The battery bay of a survey boat needs a cover that crews open by hand at the bank. It lies in a recess inside a raised rim. Positions are in mm from the stern (x) and the centreline (y).

1. The rim's outer corners are at (622, ±170), (770, ±156), (853, ±128) and (898, ±64). The aft pair is rounded at R50, the others at R70.
2. The recess's foot lies 18 mm inside that outline. Its wall leans outward going up.
3. A sponge gasket 7 mm wide runs round the edge, and widens inward to close round each screw. Squeezed from 6 to 4 mm, it pushes up with about 0.13 N/mm.
4. Three M5 wing screws, at (664, ±131) and (866, 0), stay captive in the cover by clips 9 mm across. Each clip sits in a spacer ring of 9.6 mm bore, 4 mm high, which is glued under the cover and stops the squeeze. The nuts under the recess are blind.
5. Rain, spray and sun; IP65.
6. 150 a year.

Only three screws hold the cover, and the aft pair is 262 mm apart. The plate must press the gasket evenly between them, so stiffness decides the material. Aluminium has about 70 GPa against some 2.3 GPa for ABS; a plastic plate of the same thickness would bow about thirty times as far.

I use 3 mm aluminium 5052-H32, laser cut and powder coated white. It stays flat, with no folds or ribs.

The outline is the rim's, drawn in by 18.5 mm. That leaves 0.5 mm to the recess's foot, and more higher up where the wall leans away. The plate comes to about 239 x 293 mm.

The three holes are 6.5 mm. An M5 thread passes with 0.75 mm of play all round when the screw is fitted, while the 9 mm clip can't pull through. To find its nut the screw then has the clip's play in the spacer ring, 0.3 mm all round. The holes lie inside the gasket's 7 mm band, so water that runs down a screw is held by the sponge round its spacer and by the blind nut.

The model, in OpenSCAD:

```openscad
// Fore hatch.

$fn = 192;

RIM = [[622, 170], [770, 156], [853, 128], [898, 64]];  // the fore hatch's raised rim
RIM_W = 18;
RIM_R = [50, 70];
HATCH_T = 3;
WINGS = [[664, 131], [664, -131], [866, 0]];
CLEAR_5 = 5.5;
eps = 0.01;

// A closed outline, anticlockwise, from its port half.
function both(half) = concat(
    [for (p = half) if (p.y != 0) [p.x, -p.y]],
    [for (i = [len(half) - 1 : -1 : 0]) half[i]]
);

function heading(a, b) = atan2(b.y - a.y, b.x - a.x);

// The arc that rounds corner p, on the way from a to b, anticlockwise.
function arc(a, p, b, r) =
    let (
        start = heading(a, p),
        turn = (heading(p, b) - start + 360) % 360,
        t = r * tan(turn / 2),
        centre = [p.x, p.y] - t * [cos(start), sin(start)] + r * [-sin(start), cos(start)],
        n = ceil($fn * turn / 360)
    )
    [for (i = [0 : n])
        let (angle = start - 90 + turn * i / n)
        centre + r * [cos(angle), sin(angle)]];

// An outline from convex corners [x, y, radius].
module rounded(corners) {
    n = len(corners);
    polygon([
        for (i = [0 : n - 1])
            each arc(corners[(i + n - 1) % n], corners[i], corners[(i + 1) % n], corners[i].z)
    ]);
}

module rim_outline(by) {
    offset(delta = -by)
        rounded([for (p = both(RIM)) [p.x, p.y, p.x > RIM[0].x ? RIM_R[1] : RIM_R[0]]]);
}

difference() {
    linear_extrude(HATCH_T)
        rim_outline(RIM_W + 0.5);
    for (p = WINGS)
        translate([p.x, p.y, -eps])
            cylinder(r = CLEAR_5 / 2 + 0.5, h = HATCH_T + 2 * eps);
}
```
